This piece takes the current from the plus pole of an AA cell in a toy's battery bay: 0.22 A in use and 0.84 A with the motor jammed. Take the datum where the cell's centre plane meets the bay floor at the end wall. The cell's axis is 7.3 mm above the floor, and its pole stands 1.7 mm from the wall, pressed that way with up to 4.5 N. Up to 7 mm high, ribs with faces 6.85 mm either side of the centre border the place, and posts more than 4.8 mm from the centre leave 1.07 mm in front of the wall. A slot 3.4 mm wide leads through the 1.4 mm floor at the wall, for a soldered connection behind it. The piece is pushed in toward the floor and must stay put without screws. 50,000 are needed a year.

Phosphor bronze strip, 0.3 mm thick, springs and conducts well. It is stamped and bent in a progressive die, then nickel plated against corrosion at the pole.

The plate is 13.5 mm wide, 0.1 mm clear of each rib. Barbs 0.3 mm high on both edges bite about 0.2 mm into the ribs, 3.6 mm above the floor. A second pair sits higher, above the ribs.

A 5 mm tongue is cut free inside the plate and bent into an arch that peaks close to the cell's axis, 1.7 mm from the wall. Its root is 3.35 mm from the peak, so 4.5 N bends it with 15 N mm, about 200 MPa in a section of 5 by 0.3 mm. Hard strip bears that. The tip returns to about 0.1 mm from the wall, which then supports it under a knock.

A tag 3 mm wide runs 4.8 mm down through the floor slot and leaves 3.4 mm to solder to.

CAD program (CadQuery, mm):

```python
"""Plus contact."""

from math import copysign, cos, radians, sin
import cadquery as cq

CELL_PITCH = 14.8
STRIP, STRIP_R, CONTACT_H, TONGUE_W, TONGUE_ROOT, TAG_W, TAG_L = 0.3, 0.9, 14.4, 5, 10.5, 3, 4.8
TONGUE_BENDS = (26, -50)
TONGUE_LEGS = (2.7, 3)
TONGUE_GAP = 0.6
CONTACT_PLAY = 0.65
CONTACT_BARB = 0.3


def tongue_profile():
    """The arch that a cell's plus pole bears on, seen from the side, from its root toward -y."""
    y, z, angle = TONGUE_ROOT, STRIP / 2, 0
    stations = [(y, z, angle)]
    for bend, leg in zip(TONGUE_BENDS, TONGUE_LEGS):
        r = copysign(STRIP_R + STRIP / 2, bend)
        cy, cz = y + r * sin(radians(angle)), z + r * cos(radians(angle))
        for a in (angle + bend / 2, angle + bend):
            y, z = cy - r * sin(radians(a)), cz - r * cos(radians(a))
            stations.append((y, z, a))
        angle += bend
        y, z = y - leg * cos(radians(angle)), z + leg * sin(radians(angle))
        stations.append((y, z, angle))
    low, high = [
        [(y + t * sin(radians(a)), z + t * cos(radians(a))) for y, z, a in stations]
        for t in (-STRIP / 2, STRIP / 2)
    ]
    return (
        cq.Workplane("YZ")
        .moveTo(*low[0])
        .threePointArc(low[1], low[2])
        .lineTo(*low[3])
        .threePointArc(low[4], low[5])
        .lineTo(*low[6])
        .lineTo(*high[6])
        .lineTo(*high[5])
        .threePointArc(high[4], high[3])
        .lineTo(*high[2])
        .threePointArc(high[1], high[0])
        .close()
    )


def contact_outline(cells):
    """Corners and their radii: barbs on both edges, and a solder tag on a single contact."""
    half = cells * CELL_PITCH / 2 - CONTACT_PLAY
    barbs = [(half + out, CONTACT_H * k + dy, 0.3) for k in (0.25, 0.75) for out, dy in ((0, -1), (CONTACT_BARB, 0), (0, 1))]
    edge = [(half, 0, 0.8), *barbs, (half, CONTACT_H, 0.8)]
    tag = [(-TAG_W / 2, 0, 0.3), (-TAG_W / 2, -TAG_L, 0.6), (TAG_W / 2, -TAG_L, 0.6), (TAG_W / 2, 0, 0.3)] if cells == 1 else []
    return [*edge, *((-x, y, r) for x, y, r in reversed(edge)), *tag]


def tongue_flat():
    """The flat length of each bend of a tongue, and where its tip lies in the flat."""
    bends = [radians(abs(bend)) * (STRIP_R + 0.43 * STRIP) for bend in TONGUE_BENDS]
    return bends, TONGUE_ROOT - sum(bends) - sum(TONGUE_LEGS)


cells = 1
middles = [0]

tip = tongue_flat()[1]
strip = cq.Workplane("XY").polyline([c[:2] for c in contact_outline(cells)]).close().extrude(STRIP)
for x, y, r in contact_outline(cells):
    strip = strip.edges(cq.selectors.NearestToPointSelector((x, y, STRIP / 2))).fillet(r)

for x in middles:
    window = cq.Workplane("XY", origin=(x, tip - TONGUE_GAP, 0)).box(
        TONGUE_W + 2 * TONGUE_GAP, TONGUE_ROOT + 0.4 - tip + TONGUE_GAP, STRIP, centered=(True, False, False)
    )
    root = cq.Workplane("XY", origin=(x, TONGUE_ROOT, 0)).box(TONGUE_W, 1, STRIP, centered=(True, False, False))
    tongue = tongue_profile().extrude(TONGUE_W / 2, both=True).translate((x, 0, 0))
    strip = strip.cut(window).union(root).union(tongue)

result = strip
```
